Operators set a print head's height by hand, and this part clamps its carrying bar to a post. The post's face is the datum: 80 mm wide, with two upright T-slots 20 mm to each side of its middle. Each slot holds a double nut with M8 threads 70 mm apart. The bar, 35 mm high and 10 mm thick, lies flat across the face, halfway between the threads, and must also slide sideways when loosened. It carries about 2.5 kg, with the head 245 mm away, and may not creep. Two of the four threads take hand levers, which pull about 2 kN each. The volume is 15 a year, one per machine.

Tightening must squeeze the bar and not merely the post. The clamp therefore stands 0.5 mm clear of the post's face, and its groove is 9.5 mm deep for a 10 mm bar. All the screws' pull goes through the bar.

The block is 80 x 100 mm, with its outer face 18 mm from the post. The groove is 35.2 mm high, so the bar slides sideways but can't tilt far. Four 9 mm holes match the nuts: two take screws, the other two the levers.

Over the bar 8 mm of metal remains. If all four pull 2 kN, its section at the groove's edge sees 4,000 × 17.4 / 853 mm³ = 82 MPa, which 6061-T6 bears. I mill it from a block and anodise it black.

CAD program (build123d, mm):

```python
"""Marker clamp."""

from build123d import *

CENTRE = [(0, 0)]
CUT = Mode.SUBTRACT
CLEAR = {3: 3.4, 4: 4.5, 5: 5.5, 6: 6.6, 8: 9, 10: 11, 12: 13.5}


def grid(us, vs):
    return [(u, v) for u in us for v in vs]


def corners(du, dv, u=0, v=0):
    return grid((u - du / 2, u + du / 2), (v - dv / 2, v + dv / 2))


def plane_of(axis, a, b):
    return {"Z": Plane.XY.offset(min(a, b)), "X": Plane.YZ.offset(min(a, b)), "Y": Plane.XZ.offset(-max(a, b))}[axis]


def slab(outline, a, b, axis="Z", r=0, mode=Mode.ADD):
    """Extrudes an outline, with corners of radius r."""
    plane = plane_of(axis, a, b)
    with BuildSketch(plane) as sketch:
        Polygon(*outline, align=None)
        if r:
            fillet(sketch.vertices(), r)
    extrude(sketch.sketch, abs(b - a), dir=plane.z_dir, mode=mode)


def rect(u0, u1, v0, v1):
    return [(u0, v0), (u1, v0), (u1, v1), (u0, v1)]


def square(du, dv, u=0, v=0):
    return rect(u - du / 2, u + du / 2, v - dv / 2, v + dv / 2)


def boss(d, a, b, points=CENTRE, axis="Z", mode=Mode.ADD):
    with BuildSketch(plane_of(axis, a, b)) as sketch:
        with Locations(*points):
            Circle(d / 2)
    extrude(sketch.sketch, abs(b - a), mode=mode)


def drill(d, a, b, points=CENTRE, axis="Z"):
    boss(d, a, b, points, axis, CUT)


PROFILE = 40
CLAMP = (80, 100, 18)
CLAMP_HOLES = corners(PROFILE, 70)
BAR = (35, 10)
CLAMP_GAP = 0.5  # the clamp stands clear of the post, so that its levers squeeze the bar

with BuildPart() as part:
    slab(square(*CLAMP[:2]), CLAMP_GAP, CLAMP[2], r=4)
    slab(square(2 * CLAMP[0], BAR[0] + 0.2), 0, BAR[1], mode=CUT)
    drill(CLEAR[8], 0, CLAMP[2], CLAMP_HOLES)

result = part.part
```
